Please draw the anticlockwise propeller (seen from above) for a small indoor quadcopter. Each craft uses two, so 40,000 a year.

It goes on a plain 0.8 mm motor shaft that stands 4.7 mm above the motor's top face; a 1.5 mm bush stands 0.4 mm proud of that face. Around it is a duct: 32 mm bore up to 0.9 mm above the face, then flaring to a lip at 3.7 mm. Keep the blade tips no higher than about level with the lip.

It should lift about 11 g at 35,000 rpm on 0.55 mN m. The motor can peak at 1.0 mN m, and unloaded it would reach 70,000 rpm. Customers push it on and pull it off, with no fasteners. The shop holds ±0.03 mm on a small bore at best, and fills walls of 0.7 mm only in easy-flowing plastics; stiffer ones want over 1 mm.

Thin blades decide the material: PP moulds at 0.8 mm here, where ABS or PC would need over 1 mm. It also takes up no water, so the bore keeps its size.

Three blades reach 31 mm across, 0.5 mm inside the duct's bore radius, and their tips end level with the lip. Their pitch falls from about 39° at 4.5 mm radius to 20° at 13 mm, as the blade's speed rises outward. They thicken to about 0.9 mm at the root and thin to 0.3 to 0.4 mm at the edges, where filling must be tried.

The bore is blind and 3.7 mm deep, so the shaft's end sets the hub 1.0 mm above the motor and clear of the bush. It guides at 0.81 mm, then grips at 0.75 mm over the last 1.6 mm. At the tolerance limits the interference is 0.02 to 0.08 mm. Peak torque needs 1.0 mN m / 0.4 mm = 2.5 N of friction; test that on aged parts.

A ring-shaped hollow, 6 mm deep, cores the 7 mm hub round a 2.4 mm boss, which keeps the walls round the shaft thin. The nose above it is still a solid lump, 3.3 mm high and nearly 4 mm thick, beside blades of 0.8 mm. It cools last and may sink or hold a void: cut the first mouldings open, and lower the nose if it does. The sprue is clipped off at a 1.2 mm flat on top.

The part in build123d (millimetres):

```python
"""Propeller CCW. It stands on z = 0, the hub's underside, 1.0 mm above the motor's top face; +z is up.
MOTOR_Z and PROP_Z are the heights of the motor's and the hub's undersides above the craft's feet."""

import functools
import math
from build123d import *

CORNER_R = 0.25
MOTOR_Z = 3.3
PROP_D, PROP_Z, BLADES = 31, 19.3, 3
HUB_D, HUB_H, HUB_WAIST, HUB_FOOT_D, SKIRT_Z = 7, 9.3, 4.4, 6.2, 0.7
HUB_ROOM_D, HUB_ROOM_H, HUB_BOSS_D = 4.6, 6, 2.4  # cored from below
HUB_TIP_D = 1.2  # the flat where the sprue is clipped off
PROP_BORE = 0.75
PROP_GRIP = 1.6
PROP_GUIDE = 0.81
BLADE = [(2, 1.2, 4.4, -1.7, 1.1, 0.95), (4.5, 2.3, 4.7, -2.2, 1.1, 0.9), (7, 2.9, 4.5, -2.4, 1.2, 0.85),
         (10, 2.7, 3.7, -2.3, 1.3, 0.8), (13, 2.2, 2.9, -2, 1.4, 0.8),
         (16, 1.6, 2.4, -1.7, 1.4, 0.8)]
EDGE_LAND, CAMBER, RAMP = 0.4, 0.07, 1.9
MOTOR_L = 15
SHAFT_OUT = 4.7
PROP_BORE_H = MOTOR_Z + MOTOR_L + SHAFT_OUT - PROP_Z
STAND = (Align.CENTER, Align.CENTER, Align.MIN)


def blade_line(row, lift):
    """Trailing edge, middle and leading edge of a blade row: its mean line (lift 0), back (1) or face (-1)."""
    _, lead_y, lead_z, trail_y, trail_z, thick = row
    chord = math.hypot(lead_y - trail_y, lead_z - trail_z)
    rise = (CAMBER * chord + lift * thick / 2) * chord / (lead_y - trail_y)
    return [(trail_y, trail_z + lift * EDGE_LAND / 2), ((lead_y + trail_y) / 2, (lead_z + trail_z) / 2 + rise), (lead_y, lead_z + lift * EDGE_LAND / 2)]


def blade():
    with BuildPart() as part:
        for row in BLADE:
            back, face = blade_line(row, 1), blade_line(row, -1)
            with BuildSketch(Plane.YZ.offset(row[0])):
                with BuildLine():
                    Spline(*back)
                    Spline(*face)
                    Line(back[0], face[0])
                    Line(back[2], face[2])
                make_face()
        loft()
        Cylinder(PROP_D / 2, 2 * HUB_H, mode=Mode.INTERSECT)
    return part.part


def under_blade():
    """The room under a blade's mean line, which ramps down ahead of it; the hub is slimmer there."""
    with BuildPart() as part:
        for row in [(0.2, *BLADE[0][1:])] + BLADE:
            trail, middle, lead = blade_line(row, 0)
            with BuildSketch(Plane.YZ.offset(row[0])):
                with BuildLine():
                    Spline(trail, middle, lead)
                    Polyline(lead, (lead[0] + RAMP + 0.4, 0), (trail[0] - 0.3, 0), trail)
                make_face()
        loft()
    return part.part


@functools.cache
def make_propeller_ccw():
    with BuildPart() as prop:
        with BuildSketch(Plane.XZ):  # bullet
            with BuildLine():
                waist = (HUB_D / 2 - 0.05, HUB_WAIST)
                Polyline(waist, (HUB_D / 2, SKIRT_Z), (0, SKIRT_Z), (0, HUB_H), (HUB_TIP_D / 2, HUB_H))
                Bezier(waist, (waist[0] - 0.05, HUB_WAIST + 2), (1.9, HUB_H - 0.4), (HUB_TIP_D / 2, HUB_H))
            make_face()
        revolve(axis=Axis.Z)
        with PolarLocations(0, BLADES):
            add(under_blade(), mode=Mode.SUBTRACT)
        Cone(HUB_FOOT_D / 2, HUB_FOOT_D / 2 + 0.1, HUB_WAIST + 0.8, align=STAND)
        with PolarLocations(0, BLADES):
            add(blade())
        with BuildSketch(Plane.XZ) as hollow:  # ring-shaped room and the shaft's bore with its lead-in
            Polygon((HUB_BOSS_D / 2, 0), (HUB_ROOM_D / 2, 0), (HUB_ROOM_D / 2 - 0.2, HUB_ROOM_H), (HUB_BOSS_D / 2 + 0.1, HUB_ROOM_H), align=None)
            fillet(hollow.vertices().group_by(Axis.Y)[-1], CORNER_R)
            grip = PROP_BORE_H - PROP_GRIP
            Polygon((0, 0), (PROP_GUIDE / 2 + 0.2, 0), (PROP_GUIDE / 2, 0.3), (PROP_GUIDE / 2, grip - 0.2), (PROP_BORE / 2, grip),
                    (PROP_BORE / 2, PROP_BORE_H), (0, PROP_BORE_H), align=None)
        revolve(axis=Axis.Z, mode=Mode.SUBTRACT)
    return prop.part


result = make_propeller_ccw()
```
